Hollow motor shaft of a robot joint, turning at up to 1,600 rpm. Datum: the rear face of the front bearing, plus toward the gear.

- Two bearings, 15 x 24 x 5 mm: one from 0 to +5, the other from -19.6 to -24.6.
- Magnet ring: 40 mm bore, 14 mm long, from -17.8 to -3.8. The stator round it has a 51 mm bore.
- Gear's wave generator: 14 mm bore, from +6.7 to +13.7.
- Brake disc: 13.5 mm hexagon bore, between -26.6 and -28.6. It must slide 1 mm forward and 0.5 mm back.
- Encoder hub: 13 mm bore, from -29.1 to -32.7. Behind that it holds a bearing for the cable tube, which the shaft mustn't touch.
- A 10 mm cable tube runs through the middle and turns at another speed.
- Torque: 2.1 N m from the motor, 1.3 N m from the brake.
- 60 a year.

Everything is threaded on from the ends, so the diameters step down from the middle. A 39.96 mm seat carries the magnet ring against a thin collar at the gear's end. Outside it lie the bearing journals, then 14.04 mm for the wave generator in front and 13.03 mm for the encoder hub behind. Both are pressed on.

The 11 mm bore leaves 0.5 mm a side round the cable tube, and 1.5 mm of wall under the wave generator. There 2.1 N m makes only about 6 MPa of shear. The material is chosen for the thin press seats and the hexagon's edges instead: 7075-T6 yields at nearly twice the stress of 6061.

The brake disc needs drive without being fixed. Six flats, 13.44 mm across, let it slide with 0.06 mm of play. Their corners are turned down to 14.8 mm, so that the rear bearing passes over them.

The shaft is turned from both ends, and then the flats are milled.

CAD program (CadQuery, mm):

```python
"""Large rotor shaft. The brake disc floats on its hexagon, 1 toward the counter plate and 0.5 toward the encoder hub.
z = 0 is the joint's seam: the brief's datum, the rear face of the front bearing, lies at z = -4."""

import math
import cadquery as cq

# z runs along the joint's axis from the seam toward the output
top = 47  # outer face of the bell
plate = 5  # its thickness
ring_w = 11
gear_w = 7.5
cup = 21.3  # depth of the flexspline beyond the circular spline
stack = 10
coil = 5  # height of the end windings
rotor = 40  # the rotor's bore

BULKHEAD, COIL_GAP, SHIELD_T, SHIELD_BOSS = 6.2, 0.8, 4, 2
ROTOR_BEARING, SHAFT_BORE, SHAFT_END = (15, 24, 5), 11, 14  # 6802
BRAKE_HEX = 13.5
HEX_PLAY = 0.06
BRAKE_SEAT = 14.8
CODE_HUB, CODE_HUB_Z, CODE_HUB_PRESS = (13, 18), (-3.5, -7.1, -9.6, -11.1), 0.03  # from the brake's seat: its start, the bearing's shoulder, its flange and the disc
WAVE_PRESS = 0.04  # the wave generator on the rotor shaft

ring_low = top - plate - ring_w
gear_top = ring_low - cup
gear_low = gear_top - gear_w
bulkhead = gear_low - BULKHEAD
stack_top = bulkhead - COIL_GAP - coil
stack_low = stack_top - stack
shield = stack_low - coil - COIL_GAP
brake = shield - SHIELD_T


def broken(profile):
    """The corners (radius, z) of a turned outline; a third number chamfers that corner."""
    corners = []
    for before, here, after in zip([profile[-1], *profile], profile, [*profile[1:], profile[0]]):
        if len(here) == 2:
            corners.append(here)
            continue
        for other in (before, after):
            part = here[2] / math.dist(here[:2], other[:2])
            corners.append(tuple(a + (b - a) * part for a, b in zip(here[:2], other)))
    return corners


def round_hexagon(across, low, high):
    """What a cutter takes away to leave six flats for a hexagon of this size."""
    return (
        cq.Workplane("XY", origin=(0, 0, low))
        .circle(across)
        .polygon(6, (across - HEX_PLAY) / math.cos(math.pi / 6))
        .extrude(high - low)
    )


journal, press, bore = ROTOR_BEARING[0] / 2 + 0.005, (SHAFT_END + WAVE_PRESS) / 2, SHAFT_BORE / 2
seat, shoulder = rotor / 2 - 0.02, 8.75
end, hub = brake + CODE_HUB_Z[1] + 0.3, brake + CODE_HUB_Z[0]
stub, rear = (CODE_HUB[0] + CODE_HUB_PRESS) / 2, shield + SHIELD_BOSS
seat_top = stack_top + 2

shaft_profile = [
    (bore, end),
    (stub, end, 0.3),
    (stub, hub),
    (BRAKE_SEAT / 2, hub, 0.1),
    (BRAKE_SEAT / 2, brake + 0.2),
    (journal, brake + 0.7),
    (journal, rear),
    (shoulder, rear),
    (shoulder, stack_low - 2),
    (seat, stack_low - 2, 0.4),
    (seat, seat_top),
    (seat + 1.5, seat_top),
    (seat + 1.5, seat_top + 1.5),
    (shoulder, seat_top + 1.5),
    (shoulder, bulkhead),
    (journal, bulkhead),
    (journal, gear_low + 0.5, 0.2),
    (press, gear_low + 0.5),
    (press, gear_top, 0.3),
    (bore, gear_top),
]

shaft = (
    cq.Workplane("XZ")
    .polyline(broken(shaft_profile))
    .close()
    .revolve(360, (0, 0, 0), (0, 1, 0))
    .cut(round_hexagon(BRAKE_HEX, brake + CODE_HUB_Z[1], brake))
)

result = shaft
```
